- One of four bolts that clamp an oil tank between two flanges of a gate ram.
- Measured from the seat of the head: 9 mm of front flange, 231 mm of tank with gaskets, 6.5 mm of rear flange, a 0.6 mm toothed washer, then an M5 lock nut 6.2 mm high.
- Holes: 5.5 mm in the flanges, 5.6 mm through the tank.
- The head sits in a sunk corner 7 mm deep, whose walls come within 5.5 mm of the bolt's axis. It must stay below the front face and be turned from the front.
- Clamping force 4.5 kN. The ram's pull adds at most 1.2 kN to each bolt.
- The bolt is part of the earth path. Outdoors.
- 80,000 a year.

The stack is 247 mm up to the nut. With 6.2 mm of nut and a little thread showing, the bolt becomes 255 mm long.

At 80,000 a year a headed bolt with a rolled thread is the natural choice: 23MnB4, quenched and tempered to class 8.8, and zinc plated, so that it resists rust and still conducts.

No socket spanner fits round a hexagon in that corner, so the head is round, 8.5 mm across, with a 4 mm hexagon socket. It is 5 mm high and lies 2 mm below the face.

The shank is 4.5 mm, the blank size from which an M5 thread is rolled. The thread is the weakest section, with 14.2 mm²: at 4.5 kN it sees 4,500 / 14.2 = 317 MPa, and even with the whole 1.2 kN added 401 MPa, against a yield of 640. The thread is 16 mm long and starts 8 mm before the nut, which leaves room to tighten.

The part in FreeCAD (millimetres):

```python
"""Tank bolt."""

import math

import FreeCAD as App
import Part
from FreeCAD import Vector

BOLT_D = 5
BOLT_HEAD_D = 8.5
BOLT_HEAD_H = 5
BOLT_CROWN = 1.5
BOLT_KEY = 4
BOLT_L, BOLT_SHANK, BOLT_THREAD_L, BOLT_SOCKET = 255, 4.5, 16, 3  # rolled M5 of class 8.8, drawn to 4.5 kN by 4.5 N m

head = Part.makeCylinder(BOLT_HEAD_D / 2, BOLT_HEAD_H)
crown = [e for e in head.Edges if e.CenterOfMass.z > BOLT_HEAD_H - 0.01]
head = head.makeFillet(BOLT_CROWN, crown)

thread = Part.makeCylinder(BOLT_D / 2, BOLT_THREAD_L, Vector(0, 0, -BOLT_L))
shank = Part.makeCylinder(BOLT_SHANK / 2, BOLT_L - BOLT_THREAD_L, Vector(0, 0, BOLT_THREAD_L - BOLT_L))

key_r = BOLT_KEY / 2 / math.cos(math.radians(30))
corners = [
    Vector(key_r * math.cos(math.radians(60 * i)), key_r * math.sin(math.radians(60 * i)), BOLT_HEAD_H)
    for i in range(6)
]
socket = Part.Face(Part.makePolygon(corners + corners[:1])).extrude(Vector(0, 0, -BOLT_SOCKET))

result = head.multiFuse([shank, thread]).removeSplitter().cut(socket)
Part.show(result)
```
